- Stands behind the connector panel of a robot's column; here the panel's own wiring ends and the robot's harness is plugged in.
- Datum: the panel's middle, across and up. Three posts, Ø12 with M6 studs, at (±48, -26) and (4, -86).
- The panel covers a window 112 wide and 190 high about the same middle, with corners of 10 mm radius; the plate is drawn out through it with the panel.
- Five sockets, body width x height and distance of their two M3 screws: 18 x 36 (44), 14 x 34 (42), 12 x 26 (34), 14 x 14 (22), 10 x 14 (22). Flanges stand 8 past each body's top and bottom.
- An earth bar with ten ways, 9 high and 76 long, its M3 screws 68 apart.
- The space above the middle belongs to a battery board.
- Hand force on plugs; must be earthed. 800 a year.

The window sets the width: at 108 mm the plate passes with 2 mm to spare each side. It reaches from 18.5 to 93.5 mm below the middle, which stays 1.5 mm inside the window's lower edge and out of the battery's space. Square corners would strike the window's rounded ones; with 6 mm radius the lower two clear them by 0.8 mm, the tightest place on the way out.

Five sockets have to fit side by side in that width. The two small ones go outside, at -44 and 46 mm, below the upper posts. The two tall ones stand at -20 and 26 mm. Between them, over the lower post, goes the 26 mm socket, whose flange ends 4 mm above the post. The earth bar lies across the top between the upper posts, 3.5 mm above the tallest flange.

The plate is 2 mm DC01, laser-cut and zinc-plated, so it conducts. The M3 threads are cut in the sheet, so sockets and earth bar need no nuts. Windows have 0.3 mm of play a side, and the post holes are 6.6 mm.

CAD program (CadQuery, mm):

```python
"""Base plug plate."""

import math
import cadquery as cq

CLEAR = {3: 3.4, 4: 4.5, 5: 5.5, 6: 6.6, 8: 9, 10: 11}
PANEL_T = 2
PLUG_BODIES = {"motors": (18, 36), "encoders": (14, 34), "user": (12, 26), "shoulder motor": (14, 14), "shoulder encoder": (10, 14)}
PLUG_EAR = 8
BAR_PITCH = 6
BAR_EAR = 7
BASE_PLATE, BASE_PLATE_AT, BASE_POSTS = (108, 75), (0, -56), [(48, -26), (-48, -26), (4, -86)]
BASE_PLUGS = {"shoulder motor": (-44, -65), "motors": (-20, -59), "user": (4, -55), "encoders": (26, -59), "shoulder encoder": (46, -65)}
BASE_BAR, BASE_BAR_WAYS = (0, -25), 10


def ring(pcd, count, start=0, at=(0, 0)):
    """Points evenly spaced on a circle."""
    return [(at[0] + pcd / 2 * math.cos(a), at[1] + pcd / 2 * math.sin(a)) for a in (math.radians(start + 360 * k / count) for k in range(count))]


def rounded_plate(size, r, at=(0, 0)):
    return cq.Workplane("XY").center(*at).rect(*size).extrude(PANEL_T).edges("|Z").fillet(r)


def plug_screws(name, at=(0, 0)):
    return ring(PLUG_BODIES[name][1] + PLUG_EAR, 2, 90, at)


def bar_screws(ways, angle=90, at=(0, 0)):
    return ring((ways - 1) * BAR_PITCH + 2 * BAR_EAR, 2, angle, at)


BASE_PLUG_HOLES = [p for name, at in BASE_PLUGS.items() for p in plug_screws(name, at)]
BASE_BAR_HOLES = bar_screws(BASE_BAR_WAYS, 0, BASE_BAR)


def plate_blank(plate, plugs, posts):
    """A plug plate as it is cut, with a window for each socket and a hole for each post."""
    for name, at in plugs.items():
        plate = plate.cut(rounded_plate([size + 0.6 for size in PLUG_BODIES[name]], 1, at))
    return plate.faces(">Z").workplane(origin=(0, 0, 0)).pushPoints(posts).hole(CLEAR[6])


def base_plug_plate_blank():
    return plate_blank(rounded_plate(BASE_PLATE, 6, BASE_PLATE_AT), BASE_PLUGS, BASE_POSTS)


result = (
    base_plug_plate_blank()
    .faces(">Z")
    .workplane(origin=(0, 0, 0))
    .pushPoints(BASE_PLUG_HOLES + BASE_BAR_HOLES)
    .hole(3)
)
```
